This part closes the front of a humanoid's pelvis. It ties the two hip motor mounts together and carries the trunk. Origin midway between the hip centres; x right, y forward, z up, in mm.

The hip mounts are 12 mm plates whose front edges lie at y = 74. Each edge runs from about (59, 8) to (114, 86) in x and z, mirrored on the left, and can be drilled along its middle. Each pushes or pulls up to 2.3 kN along that line.

The waist motor's output faces forward at y = 48 on the axis x = 0, z = 120. It has a 20 mm pilot 2 proud, a 3 mm pin 19 above the axis, and six M5 threads on a 38 mm circle. Torque peaks at 120 N m.

Behind y = 74, stay within 40 mm of that axis; the hip motors fill the rest. End by y = 85. A bumper screws on at x = ±30, z = 26. Build rate: 100 a year.

The waist output lies 26 mm behind the hip mounts' edges, so the part is a plate with a cup. Plate and cup are milled from one block of 7075-T6, which keeps the waist axis true to the hips without a joint between them.

The plate is 8 mm thick, from y = 74 to 82. Three M5 screws hold each hip mount, and two 6 mm dowels take the 2.3 kN along its edge: 1.15 kN on 6 × 8 mm is 24 MPa.

The cup is 60 mm outside and 50 inside, with a 7 mm floor on the waist output. The 50 mm bore lets the six M5 heads, 46.5 mm across their circle, go in from the front with a straight key.

A slanted window, 54 × 20 mm, lightens each side between cup and hip edge. Two tapped holes take the bumper.

CAD program (build123d, mm):

```python
"""Pelvis front. Ties the two hip rings into a V; its cup carries the waist roll output."""

import math
from dataclasses import dataclass
from build123d import *

HIP_X, HIP_Z, HIP_CANT = 154, 860, 35
WAIST_Z = 980
CLEAR = {2.5: 2.9, 3: 3.4, 4: 4.5, 5: 5.5, 6: 6.6}  # ISO 273, medium
SINK = {2.5: 5.2, 3: 6.2, 4: 7.6, 5: 9.2, 6: 11}  # counterbores
SLIP = 0.04
LEAD_IN = 0.5  # chamfer at the mouth of each seat
LINK_DOWEL = 6
DOWEL_SLIP = LINK_DOWEL + SLIP


@dataclass(frozen=True)
class Bolts:
    """A circle of screws."""
    pcd: float
    m: float
    count: int


@dataclass(frozen=True)
class Driver:
    """A driver board under its cap"""
    name: str
    d: float
    sockets: tuple  # angle and columns of each Micro-Fit socket at the edge
    screws: tuple  # angles
    pin: float  # the motor's three phase pins
    pin_inset: float
    pin_pitch: float
    fet: tuple  # length, width and height of the room for each of the six MOSFETs


SMALL_DRIVER = Driver("Driver", 50, ((-60, 2), (60, 2)), (0, 120, 240), pin=1.2, pin_inset=4.5, pin_pitch=5, fet=(4.5, 5, 1))
HIP_DRIVER = Driver("Hip driver", 60, ((-60, 4), (60, 4)), (0, 120, 240), pin=2, pin_inset=4.5, pin_pitch=6, fet=(7.5, 6.2, 1))
LEG_DRIVER = Driver("Leg driver", 82, ((-60, 4), (60, 4), (0, 2)), (-28, 28, 120, 240), pin=3, pin_inset=5.5, pin_pitch=9, fet=(14.2, 11, 2.3))


@dataclass(frozen=True)
class Drive:
    name: str
    d: float  # over the gear section
    body: float  # over the motor section
    shoulder: float  # the face that seats on the link
    mount: Bolts
    out: Bolts
    pilot: float
    out_d: float
    gear_d: float = 0  # this and all below
    gear_end: float = 0
    flange: float = 0  # width of the output bearing
    roller: float = 2.8
    teeth_d: float = 0
    teeth_w: float = 0
    tie: Bolts = None
    stator: float = 0
    stack_at: float = 0
    stack: float = 0
    gap_d: float = 0
    rotor_bore: float = 0
    driver: Driver = SMALL_DRIVER
    ratio: float = 100
    rated: float = 0  # N m at the output
    peak: float = 0
    speed: float = 0  # rad/s at the output

    @property
    def stack_end(self):
        return self.stack_at + self.stack

    @property
    def board_at(self):
        return self.stack_end + (10 if self.driver is LEG_DRIVER else 12)

    @property
    def cap_screws(self):
        return [polar(self.driver.d - 7, 1, angle)[0] for angle in self.driver.screws]


MID = Drive("Waist drive", d=80, body=65, shoulder=41, mount=Bolts(73, 4, 8), out=Bolts(38, 5, 6), pilot=20, out_d=52,
            gear_d=66, gear_end=38, flange=11, teeth_d=51, teeth_w=7.5, tie=Bolts(73, 4, 8),
            stator=60, stack_at=48.5, stack=18, gap_d=44, rotor_bore=35, driver=HIP_DRIVER, rated=64, peak=120, speed=6.8)  # holds the deepest bow; over 107 only for moments
LEG = Drive("Leg drive", d=116, body=146, shoulder=16, mount=Bolts(128, 5, 8), out=Bolts(54, 6, 6), pilot=24, out_d=88,
            gear_d=112, gear_end=16, flange=12, roller=4, tie=Bolts(103, 4, 12),
            stator=136, stack_at=29.5, stack=27, gap_d=112, rotor_bore=102, driver=LEG_DRIVER, ratio=10, rated=80, peak=340, speed=15)
DOWEL = 3
HIP_FACE = 72  # hip centre to the pitch drive's output
HIP_RING_T = 12
PELVIS_HALF = 74
PELVIS_T = 8
HIP_RING_SCREWS, HIP_RING_DOWELS = (-40, 0, 40), (-20, 20)
PELVIS_BOSS, PELVIS_RECESS = 60, 50
PELVIS_WINDOW = ((56, 68), 54, 20, 55)  # centre, length, width, slant
GUARD_SCREWS = ((-30, 26), (30, 26))
CROSS_T = 14
WAIST_FACE = CROSS_T / 2 + MID.shoulder
Y = Vector(0, 1, 0)
Z = Vector(0, 0, 1)
CUT = Mode.SUBTRACT
CENTRE = ((0, 0),)


def cos(degrees):
    return math.cos(math.radians(degrees))


def sin(degrees):
    return math.sin(math.radians(degrees))


def polar(pcd, count, start=None):
    """Points on a circle; the first lies half a pitch from the first axis unless an angle is given."""
    start = 180 / count if start is None else start
    return [(pcd / 2 * cos(start + 360 * k / count), pcd / 2 * sin(start + 360 * k / count)) for k in range(count)]


def mirrored(half):
    """The whole of an outline from its right half."""
    return [*half, *[(-p[0], *p[1:]) for p in reversed(half)]]


def belt(*wheels):
    """The face inside a belt laid anticlockwise round wheels (u, v, r); a negative r presses on it from outside."""
    runs = []
    for (u0, v0, r0), (u1, v1, r1) in zip(wheels, wheels[1:] + wheels[:1]):
        out = math.atan2(v1 - v0, u1 - u0) - math.acos((r0 - r1) / math.hypot(u1 - u0, v1 - v0))
        normal = Vector(math.cos(out), math.sin(out))
        runs.append((Vector(u0, v0) + normal * r0, Vector(u1, v1) + normal * r1))
    with BuildSketch() as sketch:
        with BuildLine():
            for (a, b), (c, _) in zip(runs, runs[1:] + runs[:1]):
                Line(a, b)
                if (c - b).length > 1e-6:
                    TangentArc(b, c, tangent=b - a)
        make_face()
    return sketch.sketch


def oval(centre, length, width, slant=90):
    if length == width:
        return Pos(centre) * Face(Wire.make_circle(width / 2))
    du, dv = (length - width) / 2 * cos(slant), (length - width) / 2 * sin(slant)
    return belt((centre[0] - du, centre[1] - dv, width / 2), (centre[0] + du, centre[1] + dv, width / 2))


def across(axis, a, b):
    """The sketch plane and length of a feature from a to b along "x" (sketched in y, z), "y" (x, z), "z" (x, y) or a plane's normal."""
    if isinstance(axis, str):
        a, b = (-a, -b) if axis == "y" else (a, b)
        axis = {"x": Plane.YZ, "y": Plane.XZ, "z": Plane.XY}[axis]
    return axis.offset(min(a, b)), abs(b - a)


def pad(axis, sketch, a, b, mode=Mode.ADD):
    plane, length = across(axis, a, b)
    extrude(plane * sketch, length, dir=plane.z_dir, mode=mode)


def boss(axis, points, d, a, b, mode=Mode.ADD):
    plane, length = across(axis, a, b)
    with Locations(*[plane.location * Pos(*p) for p in points]):
        Cylinder(d / 2, length, align=(Align.CENTER, Align.CENTER, Align.MIN), mode=mode)


def bore(axis, points, d, a, b):
    boss(axis, points, d, a, b, CUT)


def lead_in(axis, points, d, face, way):
    """Chamfers the mouths of holes that run that way from a face."""
    plane, _ = across(axis, face, face + way * LEAD_IN)
    radii = (d / 2 + LEAD_IN, d / 2)[::-way if axis == "y" else way]
    with Locations(*[plane.location * Pos(*p) for p in points]):
        Cone(*radii, LEAD_IN, align=(Align.CENTER, Align.CENTER, Align.MIN), mode=CUT)


def fit_bore(axis, points, d, mouth, end):
    """Reamed or bored seats, each with its lead-in."""
    bore(axis, points, d, mouth, end)
    lead_in(axis, points, d, mouth, 1 if end > mouth else -1)


def face_at(origin, normal, first):
    return Plane(origin=origin, x_dir=first, z_dir=normal)


def flange_holes(size, plane, thick, grip=None, reach=None, pilot=None):
    """Pilot bore, dowel hole and screw holes for a drive's output; the plane's normal points into the link."""
    screws = polar(size.out.pcd, size.out.count)
    fit_bore(plane, CENTRE, size.pilot, 0, pilot or thick)
    if size is LEG:
        fit_bore(plane, output_dowels(), DOWEL_SLIP, 0, thick)
    else:
        bore(plane, [(size.out.pcd / 2, 0)], DOWEL + 0.1, 0, thick)
    bore(plane, screws, CLEAR[size.out.m], 0, thick)
    if grip:
        bore(plane, screws, SINK[size.out.m], grip, reach or thick)


def output_dowels():
    """These three alone pass the leg drive's peak, at 150 MPa of shear."""
    return polar(LEG.out.pcd, 3, 0)


def on_hip_ring(u):
    """A point (x, z) in the middle plane of the right hip ring, u from the drive's axis."""
    depth = HIP_FACE + LEG.shoulder - HIP_RING_T / 2
    return HIP_X - depth * cos(HIP_CANT) + u * sin(HIP_CANT), depth * sin(HIP_CANT) + u * cos(HIP_CANT)


def pelvis_screws():
    return mirrored([on_hip_ring(u) for u in HIP_RING_SCREWS])


def pelvis_dowels():
    return mirrored([on_hip_ring(u) for u in HIP_RING_DOWELS])


def pelvis_plate(a, b):
    low, high = on_hip_ring(HIP_RING_SCREWS[0]), on_hip_ring(HIP_RING_SCREWS[-1])
    (x, z), length, width, slant = PELVIS_WINDOW
    pad("y", belt((-low[0], low[1], 7.5), (*low, 7.5), (*high, 7.5), (0, WAIST_Z - HIP_Z, 36), (-high[0], high[1], 7.5)), a, b)
    for side in (-1, 1):
        pad("y", oval((side * x, z), length, width, side * slant), a, b, CUT)
    bore("y", pelvis_screws(), CLEAR[5], a, b)
    bore("y", pelvis_dowels(), DOWEL_SLIP, a, b)
    bore("y", GUARD_SCREWS, 4, a, b)


waist = [(0, WAIST_Z - HIP_Z)]
with BuildPart() as plate:
    pelvis_plate(PELVIS_HALF, PELVIS_HALF + PELVIS_T)
    boss("y", waist, PELVIS_BOSS, WAIST_FACE, PELVIS_HALF)
    bore("y", waist, PELVIS_RECESS, WAIST_FACE + 7, PELVIS_HALF + PELVIS_T)
    flange_holes(MID, face_at((0, WAIST_FACE, WAIST_Z - HIP_Z), Y, Z), 7)

result = plate.part
```
